- Backs the foam cushion behind the wearer of a powered leg frame.
- Datum: floor level, middle of the back; x sideways, z up.
- Three cross ribs carry it, with M6 screws at x ±12 in each. Their ends have M6 threads: x ±193 at z 1135, and x ±109 at z 1375 and 1613.
- The harness's four strap anchors bolt through this part into the ends of the lowest and highest ribs. The ribs take the straps' pull.
- Cushion: closed-cell foam, 330 mm wide and 20 mm thick, from z 1160 to 1585, glued on.
- Load: the wearer's back, through the cushion.
- It is seen from behind and touched, so edges must be safe. Low mass matters.
- Two a year.

The ribs take the straps' pull, so this part only has to keep the cushion flat. A 2 mm sheet of 5052-H32 is enough, cut by laser without tooling and left flat.

The outline follows the rib ends: about 438 mm wide at the lowest rib and 320 at the top, with a hollow curve of 90 mm radius on each side. It ends at z 1640, just above the highest screws.

Most of the sheet between the ribs does little, because the foam bridges openings. Four windows of 120 × 185 mm take out about 0.47 kg. They leave a 40 mm strip up the middle, a 41 mm strip along the middle rib and a rim of about 20 mm at the sides. All four lie under the cushion, so no opening is exposed to the wearer.

The edges are rounded before the plate is powder coated.

The model, in CadQuery:

```python
"""Back plate. It lies on three ribs and carries only the cushion."""

from math import asin, atan2, cos, hypot, radians, sin
import cadquery as cq

PIVOT_Y = 155
PIVOT_Z = 905
CLEAR = {3: 3.4, 4: 4.5, 5: 5.5, 6: 6.6, 8: 9}


def polar(r, angle, centre=(0, 0)):
    return (centre[0] + r * cos(radians(angle)), centre[1] + r * sin(radians(angle)))


def grid(us, vs):
    return [(u, v) for u in us for v in vs]


FORK = 40
SPINE_SCREWS = (-12, 12)
MIDDLE_RIB_Z = 470
POST_L = 32
WEB_T = 1.5
PAD_T = 5
BACK_T = 2
CUSHION_T = 20
BACK_PAD_T = 3
SPINE_Y = PIVOT_Y + FORK / 2
BACK_Y = SPINE_Y - POST_L - BACK_T
BUCKLE_BAR_D = 4
ANCHOR_H = 4.5
ANCHOR_BOLT = 15
SHOULDER_AT, SHOULDER_LEAN = (128, 1505), 10
BACK_TOP, BACK_WINDOWS, BACK_WINDOW = 1640, grid((-80, 80), (1262, 1488)), (120, 185, 20)


def outline(*circles):
    """The wire of a belt that runs counter-clockwise round circles (u, v, r); a negative r is a hollow curve."""
    tangents = []
    for (u0, v0, r0), (u1, v1, r1) in zip(circles, circles[1:] + circles[:1]):
        way = atan2(v1 - v0, u1 - u0) - asin((r1 - r0) / hypot(u1 - u0, v1 - v0))
        tangents.append(((u0 + r0 * sin(way), v0 - r0 * cos(way)), (u1 + r1 * sin(way), v1 - r1 * cos(way))))
    belt = cq.Workplane("XZ").moveTo(*tangents[0][0])
    for (_, b), (c, _) in zip(tangents, tangents[1:] + tangents[:1]):
        belt = belt.lineTo(*b).tangentArcPoint(c, relative=False)
    return belt.close()


def walk(start, heading, runs):
    """Follows straights and bends (length, radius, angle to the left). Gives where they end."""
    here = start
    for length, radius, angle in runs:
        here = polar(length, heading, here)
        if angle:
            centre = polar(radius, heading + 90, here)
            heading += angle
            here = polar(-radius, heading + 90, centre)
    return here


ON_PAD = (PAD_T + WEB_T) / 2
SHOULDER_R = 54
CHEST_R = 140
CHEST_SLOPE = 67
LIFTER_SLOPE = 25
UNDERARM_R = 30
UNDERARM_SLOPE = 33
SHOULDER_START = (BACK_Y - CUSHION_T - BACK_PAD_T - PAD_T / 2, -45)
SHOULDER_RUNS = [(45, SHOULDER_R, 90 + CHEST_SLOPE), (135, CHEST_R, 90 - CHEST_SLOPE), (55, 0, 0)]
LOOP_R = (BUCKLE_BAR_D + WEB_T) / 2


def shoulder_way():
    """From the upper anchor over the shoulder pad and under the arm to the lower one."""
    bar, over = BACK_Y - ANCHOR_H, SHOULDER_R + ON_PAD
    meets = polar(over, 90 + LIFTER_SLOPE, (SHOULDER_START[0] - SHOULDER_R, 0))
    lifter = (bar - LOOP_R * sin(radians(LIFTER_SLOPE)) - meets[0]) / cos(radians(LIFTER_SLOPE))
    start, heading = polar(lifter, LIFTER_SLOPE, meets), 180 + LIFTER_SLOPE
    chest_l, chest_r, chest_angle = SHOULDER_RUNS[1]
    runs = [
        (lifter, over, CHEST_SLOPE - LIFTER_SLOPE),
        (chest_l, chest_r + ON_PAD, chest_angle),
        (SHOULDER_RUNS[2][0] + 10, UNDERARM_R, 90 - UNDERARM_SLOPE),
    ]
    y = walk(start, heading, runs)[0]
    return start, heading, runs + [((bar - LOOP_R * sin(radians(UNDERARM_SLOPE)) - y) / cos(radians(UNDERARM_SLOPE)), 0, 0)]


def anchor_bolts():
    """The (x, z) of the upper and the lower anchor's bolt, on the leaning line of the shoulder strap."""
    start, heading, runs = shoulder_way()
    upper = polar(LOOP_R, heading + 90, start)
    lower = polar(LOOP_R, 90 - UNDERARM_SLOPE, walk(start, heading, runs))
    return [polar(v, 90 + SHOULDER_LEAN, SHOULDER_AT) for v in (upper[1] + ANCHOR_BOLT, lower[1] - ANCHOR_BOLT)]


UPPER_BOLT, LOWER_BOLT = anchor_bolts()
BACK_RIBS = (LOWER_BOLT[1] - PIVOT_Z, MIDDLE_RIB_Z, UPPER_BOLT[1] - PIVOT_Z)


def at_spine(z):
    return grid(SPINE_SCREWS, (PIVOT_Z + z,))


def rib_ends(bolt, z):
    return grid((-bolt[0], bolt[0]), (PIVOT_Z + z,))


wide, high, corner = BACK_WINDOW
right = [(*LOWER_BOLT, 26), (250, 1270, -90), (125, BACK_TOP - 35, 35)]
plate = outline(*right, *((-x, z, r) for x, z, r in reversed(right))).extrude(-BACK_T)

windows = (
    cq.Workplane("XZ")
    .pushPoints(BACK_WINDOWS)
    .rect(wide, high)
    .extrude(-BACK_T)
    .edges("|Y")
    .fillet(corner)
)
plate = plate.cut(windows)

screws = []
for z, bolt in zip(BACK_RIBS, (LOWER_BOLT, UPPER_BOLT, UPPER_BOLT)):
    screws += at_spine(z) + rib_ends(bolt, z)
plate = plate.cut(cq.Workplane("XZ").pushPoints(screws).circle(CLEAR[6] / 2).extrude(-BACK_T))

result = plate
```
